To close the hinged top of a lathe steady rest, a bolt stands on a fixed 5 mm dowel and swings through slots 9 mm wide, whose inner ends lie 9 mm from the dowel's axis. A hand knob, tapped M8 for 12.5 mm and bored 15 mm deep, comes down on a seat 28.5 mm above that axis and pulls with up to 1.9 kN; the bolt must swing freely in oil and chips with the knob still on it, and 2,000 are made a year.

The bolt must reach the knob's thread without touching the bottom. A length of 38.5 mm from the dowel's axis puts 10 mm into the knob and leaves 5 mm of bore beyond.

It is turned from C45 bar with a 13 mm ball at one end, which is then milled flat to 8.5 mm and drilled 5.1 mm. The flats leave 0.25 mm on each side in the slot, and the ball's 6.5 mm radius stays clear of the slot's end. Beside the hole some 58 mm² of steel remains, so 1.9 kN makes about 33 MPa; the M8 thread sees about 52 MPa. Both are low for plain C45, so the bolt isn't hardened. It is blackened against rust.

The thread runs 29 mm down from a 1 mm lead chamfer, which helps the knob start.

The part in FreeCAD (millimetres):

```python
"""Swing bolt. The eye at the origin."""

import FreeCAD as App
import Part
from FreeCAD import Vector

LATCH_D = 8
LATCH_TOP = 28.5
PIN_Z = -10
EYE_D, EYE_W, EYE_HOLE = 13, 8.5, 5.1
THREAD_CHAMFER = 1

length = LATCH_TOP - PIN_Z
shank = Part.makeCylinder(LATCH_D / 2, length)
top_edges = [e for e in shank.Edges if e.CenterOfMass.z > length - 0.01]
shank = shank.makeChamfer(THREAD_CHAMFER, top_edges)

# The eye is a ball with a flat at the front and at the back
slab = Part.makeBox(2 * EYE_D, EYE_W, 2 * EYE_D, Vector(-EYE_D, -EYE_W / 2, -EYE_D))
eye = Part.makeSphere(EYE_D / 2).common(slab)

hole = Part.makeCylinder(EYE_HOLE / 2, EYE_D, Vector(0, -EYE_D / 2, 0), Vector(0, 1, 0))
bolt = eye.fuse(shank).cut(hole).removeSplitter()

result = bolt
Part.show(result)
```
